Hide and protect an axle screw in the outer cover of a pool robot. Depths are from the cover's face inward.

- The well is 22 mm across, with its floor at 8.7 mm. At the top it widens to 26.3 mm, down to a ledge at 1.8 mm.
- On the floor stands a screw head, 8 mm across and 3.1 high.
- The part must end flush with the face, so that no edge catches dirt or fingers.
- It stays in place through handling and knocks, yet a service technician can prise it out and use it again.
- Chlorinated or salt water, sun. The well may fill with water.
- 80,000 a year.

A plug that holds by its own squeeze needs no clip or glue, so the material must be soft and springy. TPU is both. It must be an ether grade with a UV stabiliser, since ester grades break down in water.

The head is 26 mm across and 1.8 thick. It fills the widened top, rests on the ledge and ends flush. Below it hangs a ring 22.6 mm across, 0.6 more than the well, and this holds the cap by friction.

The ring is hollow, with a wall of 2 mm at most, so it can give inward when pressed in. A solid plug would be far stiffer and would meet the screw head. The ring reaches 7 mm deep, 1.7 short of the floor, and passes well outside the head. Its lower edge is tapered to find the well.

It is a plain round moulding that pulls out of its mould along its axis.

With a closed head the cap couldn't be prised out without harm: the head lies flat on the ledge, and the gap round its edge is only 0.15 mm. So the head has a hole 3 mm across, 6.5 from the middle, through which a hooked pick can lift it. There the hole lies between the screw head and the ring, and a pin along the mould's axis forms it. It leaves the face flush and is too small for a finger; the pick clears any dirt that settles in it. It also lets out the air that the ring would trap on its way in.

CAD program (CadQuery, mm):

```python
"""Hub cap. A soft plug; z outward, its face on z = 0."""

import cadquery as cq

HUB_CAP_D = 26
HUB_CAP_THICK = 1.8
HUB_WELL_D = 22
HUB_CAP_GRIP = 0.6
PICK_HOLE_D = 3  # a hooked pick lifts the cap by this hole
PICK_HOLE_X = 6.5  # between the screw's head and the ring

r = (HUB_WELL_D + HUB_CAP_GRIP) / 2
cap = (
    cq.Workplane("XZ")
    .polyline([
        (0, 0), (0, -HUB_CAP_THICK), (r - 2, -HUB_CAP_THICK), (r - 1.8, -7), (r - 0.8, -7), (r - 0.06, -5.8), (r, -HUB_CAP_THICK),
        (HUB_CAP_D / 2, -HUB_CAP_THICK), (HUB_CAP_D / 2 - 0.05, -0.3), (HUB_CAP_D / 2 - 0.35, 0),
    ])
    .close()
    .revolve(360, (0, 0, 0), (0, 1, 0))
    .faces(">Z")
    .workplane(origin=(PICK_HOLE_X, 0, 0))
    .hole(PICK_HOLE_D)  # right through the head
)

result = cap
```
